- Ties a gripper finger's fixed root pin to its moving elbow pin, 40 mm away. One sits on each side of each finger, two fingers per gripper.
- Datum: root pin axis and the finger's middle plane.
- Both pins are 4.98 mm in diameter and must turn with this part. At one end each has a head 8 mm across with flats 7 mm apart, at the other a screw head 7 mm across. Both heads are 1 mm thick, with undersides 24.8 mm from the middle plane, and must not stand proud.
- At both pins the next part inward ends in a thrust flange, 18.1 mm from the middle plane.
- Between the pins a 9 mm wide guide bar swings past, 18.2 to 21.2 mm from the middle plane.
- Motion: 25° of swing. Load: up to 550 N of pull along the pin line.
- 1,600 a year, for dry indoor use with some oil.

The guide bar decides the shape. The part has to reach the flanges at 18.1 mm but stay beyond 21.2 mm in between. So it is a flat bar, 10 mm wide and 4 mm thick, with a 3.6 mm boss at each end. The bosses stop 0.1 mm short of the flanges and the bar clears the guide bar by 0.6 mm.

Both pin holes are reamed through the bosses. In the flat back each opens into a recess 1.1 mm deep with flats 7.2 mm apart, which keys the pin's head and sinks it flush.

The pull is off the bar's centre. If all 550 N sits on the inner edge of a boss, 5.6 mm from the bar's mid-plane, bending and tension add up to about 130 MPa. 7075 yields near 500. Both ends are alike, so one part milled from flat bar serves all four places.

The part in CadQuery (millimetres):

```python
"""Crank. Origin: the root pin's axis in the flat back, 25.8 mm from the finger's middle plane. X points to the elbow pin, Z toward that plane."""

import math

import cadquery as cq

CRANK_L = 40
LEAD_IN = 0.3
LOOSE = 0.1
PIN_D, CRANK_PIN_D = 4, 5
PIN_FLOAT = 0.1
PIN_HEAD_D, PIN_HEAD_T = {PIN_D: 7, CRANK_PIN_D: 8}, 1
PIN_FLATS = {PIN_D: 6, CRANK_PIN_D: 7}  # they key the head in its link; the end screw's head is as wide
HEAD_SINK = PIN_HEAD_T + PIN_FLOAT
BUSH_FLANGE_T = 0.5
SIDE_PLAY = 0.1
LAYER_GAP = BUSH_FLANGE_T + SIDE_PLAY
CRANK_W = 10
LEG_T = 3
GUIDE_T = 3
CRANK_T = 4
HEAD_Y = 14


def layer(inside, thickness):
    return inside + LAYER_GAP, inside + LAYER_GAP + thickness


LEG_Y = layer(HEAD_Y, LEG_T)
GUIDE_Y = layer(LEG_Y[1], GUIDE_T)
CRANK_Y = layer(GUIDE_Y[1], CRANK_T)
FORK_R = 1.7


def turned(*profile):
    """A solid of revolution about Z from (radius, z) corners."""
    return cq.Workplane("XZ").polyline(profile).close().revolve(360, (0, 0, 0), (0, 1, 0))


def reamed(d, low, high):
    """A through hole along Z with a lead-in at both mouths."""
    r = d / 2
    return turned((0, low), (r + LEAD_IN, low), (r, low + LEAD_IN), (r, high - LEAD_IN), (r + LEAD_IN, high), (0, high))


def head_seat(d):
    """The recess that keys a pin's head, with its flats along X."""
    r = PIN_HEAD_D[d] / 2 + LOOSE
    flat = PIN_FLATS[d] / 2 + LOOSE
    x = math.sqrt(r**2 - flat**2)
    return (
        cq.Workplane("XY")
        .moveTo(-x, -flat)
        .lineTo(x, -flat)
        .threePointArc((r, 0), (x, flat))
        .lineTo(-x, flat)
        .threePointArc((-r, 0), (-x, -flat))
        .close()
        .extrude(HEAD_SINK)
        .edges("|Z")
        .fillet(FORK_R)
    )


def pin_seat(d, high):
    """A reamed hole along Z, over a recess in the back in which the pin's head or its end screw lies flush."""
    return head_seat(d).union(reamed(d, HEAD_SINK, high))


CRANK_BOSSES = (CRANK_Y[0] - GUIDE_Y[0],) * 2
length = CRANK_L
width = CRANK_W
thickness = CRANK_T
bosses = CRANK_BOSSES
pin_d = CRANK_PIN_D

link = cq.Workplane("XY").center(length / 2, 0).slot2D(length + width, width).extrude(thickness)
for x, boss in zip((0, length), bosses):
    link = link.union(cq.Workplane("XY").center(x, 0).circle(width / 2).extrude(thickness + boss))
    link = link.cut(pin_seat(pin_d, thickness + boss).translate((x, 0, 0)))

result = link
```
